This shaft stands fast in a belt tensioner's base while the arm turns on it. One of the unit's mounting screws passes through it. Datum: pivot axis z, engine face at z = 36.

- Base: 14 mm bore from z = 24 up, with a 90 degree countersink from z = 34.8. The shaft must hold before the unit is mounted, and stay off the engine face.
- Bushes: 25 mm bore, PTFE lined, between z = -6.5 and 23, running on a hard, smooth surface (f7).
- Wave washers, 25 x 35, need a face at z = -9; they push with 180 N.
- Screw: M8, head 13 across and 8 high, sunk out of the belt's way. Nothing may pass z = -14.
- A rubber cap grips the rim at the washers' end; its bead is 1 mm wide, its rear face at z = -10.2.
- Load: 890 N sideways at z = 16.4 in running; about 1,700 N at z = -2.6 while a spanner lifts the arm.
- Road spray; 200,000 a year.

The end must be flared into the base, so the steel has to stay soft: C10C, cold formed with its bore. The bushes want the opposite, so the journal is ground to 24.93 mm and hard chromed to 24.97. The rest is zinc plated against spray.

The seat is 14.02 mm, a light press fit. Its end spreads to 15.8 mm in the countersink and stops 0.2 mm short of the engine face. The shoulder at z = 24 rests on the base, so the tightened M8 screw clamps the shaft as well.

Bending is worst under the spanner: 1,700 N x 26.6 mm at the shoulder, over a section modulus of 232 mm³, gives about 195 MPa, before the clamped shoulder's help.

The head is 35 mm across, to cover the washers, and 3 mm thick. A counterbore, 14.5 mm wide and 9 deep, hides the screw's head. The rim has a groove 1 mm wide and 0.5 deep for the cap's bead.

The model, in OpenSCAD:

```openscad
// Pivot shaft.

$fn = 96;

POST_Z = 24;
FRONT_Z = -10;
THRUST_Z = -5;
BUSH_T = 1.5;
WAVES = 3;
WAVE_T = 0.4;
WAVE_HEIGHT = 1.2;
SHIM_T = 0.5;
SHIM_Z = THRUST_Z - BUSH_T - SHIM_T;
HEAD_Z = SHIM_Z - WAVE_HEIGHT - (WAVES - 1) * WAVE_T;
JOURNAL_D = 24.93;
SEAT_D = 14;
SEAT_GRIP = 0.02;
HEAD_D = 35;
HEAD_HEIGHT = 3;
SHAFT_BORE = 8.6;
SINK_D = 14.5;
SINK_DEPTH = 9;  // hides that screw's head, ISO 4762, from the belt
FLARE_D = 15.8;
FLARE_Z = 34.8;
SHAFT_TOP = 35.8;
MOUTH = 1.2;
GROOVE_D = 34;
GROOVE_WIDTH = 1;
GROOVE_Z = FRONT_Z - 0.2;

// Head, journal and seat, from bore to bore: [r, z] or [r, z, fillet].
function shaft_section() =
    let (
        journal = JOURNAL_D / 2,
        seat = (SEAT_D + SEAT_GRIP) / 2,
        bore = SHAFT_BORE / 2,
        foot = HEAD_Z - HEAD_HEIGHT,
        sink = [
            [bore, foot + SINK_DEPTH],
            [SINK_D / 2, foot + SINK_DEPTH, 0.4],
            [SINK_D / 2, foot]
        ],
        flare = [
            [seat, FLARE_Z],
            [FLARE_D / 2, FLARE_Z + FLARE_D / 2 - seat],
            [FLARE_D / 2, SHAFT_TOP],
            [bore + MOUTH, SHAFT_TOP],
            [bore, SHAFT_TOP - MOUTH]
        ],
        groove = [
            [HEAD_D / 2, GROOVE_Z - GROOVE_WIDTH],
            [GROOVE_D / 2, GROOVE_Z - GROOVE_WIDTH],
            [GROOVE_D / 2, GROOVE_Z],
            [HEAD_D / 2, GROOVE_Z]
        ]
    )
    concat(
        sink,
        [[HEAD_D / 2, foot, 0.5]],
        groove,
        [
            [HEAD_D / 2, HEAD_Z, 0.3],
            [journal, HEAD_Z, 0.3],
            [journal, POST_Z, 0.4],
            [seat, POST_Z]
        ],
        flare
    );

function xy(p) = [p[0], p[1]];

// Unit vector from one point towards another.
function toward(from, to) = (xy(to) - xy(from)) / norm(xy(to) - xy(from));

// Arc that replaces the square corner p between its neighbours.
function fillet(before, p, after, steps = 12) =
    let (
        u = toward(p, before),
        v = toward(p, after),
        centre = xy(p) + p[2] * (u + v)
    )
    [for (i = [0 : steps])
        let (a = 90 * i / steps)
        centre - p[2] * (v * cos(a) + u * sin(a))];

function filleted(points) =
    let (n = len(points))
    [for (i = [0 : n - 1])
        let (p = points[i])
        each len(p) == 3
            ? fillet(points[(i + n - 1) % n], p, points[(i + 1) % n])
            : [p]];

rotate_extrude()
    polygon(filleted(shaft_section()));
```
